- Upright of a subsea arm. It turns about its own axis and carries the arm in front.
- Datum: x forward and y sideways from the turning axis, z up from shoulder height.
- End plates join it at z = -27 and z = 718, the upper one 120 x 100 mm. Two shoulder ears join its front face at x = 60, up to z = 42.
- A cylinder's 25 mm pin lies across it at x = 28, z = 146, in collars with 32 mm sleeves. It pulls 27 kN, and swings from 29° below level to 81° above. Shut, its 62 x 64 mm head block lies 40 mm from the pin. The hose to that block bends round the cylinder's far end, and at the steepest crosses the post's front face at about z = 650.
- Thirteen 7.5 mm hoses and five 6 mm cables enter from behind and leave in front, at z = 55 to 120.
- A 25 mm rod at z = -10, with an eye 32 mm high, works on a stud at (-20, 80). Seen from the post, its far end moves from (-237, 263) to (-110, -337).
- Screwed on behind: a junction box by two M5 from inside the post, at y = 0, z = 435 and 485; a hose guide by two M5 at y = 0, z = 45 and 139; two cable clips by one M6 each at y = 8, z = 230 and 290. In front: a hose guide by two M5 at y = -8 and 8, z = 36. On the side away from the stud: a zinc anode by one M6 at x = 0, z = 330.
- Sea water. 10 a year.

The post must be stiff, yet let a cylinder and a bundle of hoses through. Aluminium box section, 120 x 100 x 10, does this with little work: it is sawn to 745 mm and milled from all four sides.

The front slot is 70 mm wide, which leaves 4 mm each side of the 62 mm head block. It runs from z = 46 to 695. The steeply raised cylinder leaves the front face below about z = 580. Above that the slot takes the bend of the cylinder's own hose, at about z = 650. The hoses come in by a 70 x 76 mm window in the back, with 20 mm corners.

At the foot a notch clears the swinging rod. Its top is at z = 9, 3 mm over the rod's eye, and it reaches further forward on the stud's side than on the other.

The collars sit in 32 mm reamed holes through both walls: 27,400 / (2 x 10 x 32) = 43 MPa, which 6061-T6 carries easily. An oval hand hole near the top opens the wall on the stud's side.

The part in build123d (millimetres):

```python
"""Post."""

import math
from collections import namedtuple
from build123d import *

WALL = 10
WIDTH = 100
CORNER = 8
HALF = WIDTH / 2
LEAD_IN = 0.5
Bush = namedtuple("Bush", "bore d length flange_d flange_t")  # ISO 3547, flanged and lined with PTFE: they run in sea water without grease
MAIN_BUSH = Bush(30, 34, 16, 42, 2)
PIVOT_BUSH = Bush(25, 28, 11.5, 35, 1.5)
SHIM = 0.7
END_PLAY = 0.3
MAIN_THRUST, THRUST = [bush.flange_t + SHIM + END_PLAY for bush in (MAIN_BUSH, PIVOT_BUSH)]  # the gaps between the links
COLLAR_SLEEVE = 32
POST_X = 120
POST_L = 745
FOOT_T = 35
BASE_TOP = -65
POST_FOOT = BASE_TOP + MAIN_THRUST + FOOT_T
POST_TOP = POST_FOOT + POST_L
POST_PIN = (28, 146)  # takes the shoulder cylinder's rod
POST_SLOT_W, POST_SLOT_Z = 70, (46, 695)
HAND_HOLE, HAND_HOLE_Z = (42, 78), 663
POST_VENT, POST_VENT_D = (34, 357), 5  # in the wall on the stud's side
HOSE_WINDOW, HOSE_WINDOW_Z = (70, 76), 92  # in the back
GUIDE_SCREWS = [(0, -47), (0, 47)]
SLOT_GUIDE_SCREWS = [(-8, 36), (8, 36)]
NOTCH_TOP = 9
NOTCH_TO = (12, -26)
CLIP_Y = 26
CLIP_Z = (290, 230)
CLIP_REACH = 18
POST_ANODE = (0, 330)
BOX_Z = 460
BOX_MOUNTS = [(0, -25), (0, 25)]
X, Y, Z = Vector(1, 0, 0), Vector(0, 1, 0), Vector(0, 0, 1)
COARSE = {3: 0.5, 4: 0.7, 5: 0.8, 6: 1, 8: 1.25, 10: 1.5, 12: 1.75, 16: 2}
CLEARANCE = {3: 3.4, 4: 4.5, 5: 5.5, 6: 6.6, 8: 9, 10: 11, 12: 13.5, 16: 17.5}
Lobe = namedtuple("Lobe", "x y r")
Bore = namedtuple("Bore", "kind at way d depth sink pitch thread", defaults=(0, 0, 0))


def polar(r, angle, about=(0, 0)):
    return about[0] + r * math.cos(math.radians(angle)), about[1] + r * math.sin(math.radians(angle))


def square(half_x, half_y=None):
    return [(i * half_x, k * (half_y or half_x)) for i, k in ((1, 1), (-1, 1), (-1, -1), (1, -1))]


def outline(*corners):
    """A face through corners (x, y), rounded corners (x, y, r), and lobes, which it wraps like a belt."""
    if sum(a[0] * b[1] - a[1] * b[0] for a, b in zip(corners, corners[1:] + corners[:1])) < 0:
        corners = corners[::-1]
    centres = [Vector(c[0], c[1]) for c in corners]
    radii = [c.r if isinstance(c, Lobe) else 0 for c in corners]
    sides = []
    for k in range(len(corners)):
        n = (k + 1) % len(corners)
        run = centres[n] - centres[k]
        out = Vector(polar(1, math.degrees(math.atan2(run.Y, run.X) - math.acos((radii[k] - radii[n]) / run.length))))
        sides.append([centres[k] + out * radii[k], centres[n] + out * radii[n], Z.cross(out)])
    arcs = []
    for corner, before, after in zip(corners, sides[-1:] + sides, sides):
        if len(corner) == 3:
            if not isinstance(corner, Lobe):
                back = corner[2] * math.tan(math.radians(before[2].get_angle(after[2])) / 2)
                before[1], after[0] = before[1] - before[2] * back, after[0] + after[2] * back
            arcs.append(Edge.make_tangent_arc(before[1], before[2], after[0]))
    return Face(Wire(arcs + [Edge.make_line(a, b) for a, b, _ in sides if (b - a).length > 1e-6]))


def oblong(w, h, r=0, at=(0, 0)):
    return outline(*[(at[0] + x, at[1] + y, r)[:3 if r else 2] for x, y in square(w / 2, h / 2)])


def box_section(w, h, wall, r, at=(0, 0)):
    return oblong(w, h, r, at) - oblong(w - 2 * wall, h - 2 * wall, max(r - wall, 0), at)


def prism(sketch, axis, start, end, mode=Mode.ADD):
    """Extrudes along an axis. The sketch lies in (y, z) for X, (x, z) for Y, and (x, y) for Z."""
    plane = {"X": Plane.YZ, "Y": Plane.XZ, "Z": Plane.XY}[axis]
    way = {"X": X, "Y": Y, "Z": Z}[axis]
    extrude(Pos(way * min(start, end)) * (plane * sketch), amount=abs(end - start), dir=way, mode=mode)


def drilled(at, way, d, depth, sink=0):
    return Bore("drill", Vector(at), way, d, depth, sink)


def reamed(at, way, d, depth):
    return Bore("ream", Vector(at), way, d, depth, d + 2 * LEAD_IN)


def tapped(at, way, d, thread, pitch=None, depth=None):
    pitch = pitch or COARSE[d]
    return Bore("tap", Vector(at), way, d, depth or thread + 2 * pitch, 0, pitch, thread)


def tapped_through(at, way, d, depth, pitch=None):
    return tapped(at, way, d, depth, pitch, depth)


def core(bore):
    return round(bore.d - bore.pitch + 0.01, 1)


def drill(bores):
    tools = []
    for b in bores:
        r, sunk = b.d / 2, max(b.sink - b.d, 0) / 2
        points = [(0, r + sunk), (sunk, r)] if sunk else [(0, r)]
        points += [(b.thread, r), (b.thread, core(b) / 2), (b.depth, core(b) / 2)] if 0 < b.thread < b.depth else [(b.depth, r)]
        tool = Solid.revolve(outline((0, 0), *points, (b.depth, 0)), 360, Axis.X)
        tools.append(tool.moved(Plane(origin=b.at, z_dir=b.way).location * Rot(0, -90, 0)))
    add(tools, mode=Mode.SUBTRACT)


POST_BACK = -POST_X / 2
POST_HOLES = [reamed((POST_PIN[0], HALF, POST_PIN[1]), -Y, COLLAR_SLEEVE, WIDTH), tapped_through((POST_ANODE[0], -HALF, POST_ANODE[1]), Y, 6, WALL),
              *[drilled((POST_BACK, y, BOX_Z + z), X, CLEARANCE[5], WALL) for y, z in BOX_MOUNTS], drilled((POST_VENT[0], HALF, POST_VENT[1]), -Y, POST_VENT_D, WALL),
              *[tapped_through((POST_BACK, CLIP_Y - CLIP_REACH, z), X, 6, WALL) for z in CLIP_Z],
              *[tapped_through((POST_BACK, y, HOSE_WINDOW_Z + z), X, 5, WALL) for y, z in GUIDE_SCREWS], *[tapped_through((-POST_BACK, y, z), -X, 5, WALL) for y, z in SLOT_GUIDE_SCREWS]]


def notch(end):
    return outline((POST_BACK - 20, POST_FOOT - 20), (end, POST_FOOT - 20), (end, NOTCH_TOP, 12), (POST_BACK - 20, NOTCH_TOP))


def post_slot():
    return oblong(POST_SLOT_W, POST_SLOT_Z[1] - POST_SLOT_Z[0], POST_SLOT_W / 2, (0, sum(POST_SLOT_Z) / 2))


def hose_window():
    return oblong(*HOSE_WINDOW, 20, (0, HOSE_WINDOW_Z))


def hand_hole():
    return oblong(*HAND_HOLE, HAND_HOLE[0] / 2, (0, HAND_HOLE_Z))


with BuildPart() as part:
    prism(box_section(POST_X, WIDTH, WALL, CORNER), "Z", POST_FOOT, POST_TOP)
    prism(post_slot(), "X", 0, POST_X, Mode.SUBTRACT)
    prism(hose_window(), "X", -POST_X, 0, Mode.SUBTRACT)
    prism(hand_hole(), "Y", 0, WIDTH, Mode.SUBTRACT)
    prism(notch(NOTCH_TO[0]), "Y", 0, WIDTH, Mode.SUBTRACT)
    prism(notch(NOTCH_TO[1]), "Y", -WIDTH, 0, Mode.SUBTRACT)
    drill(POST_HOLES)

result = part.part
```
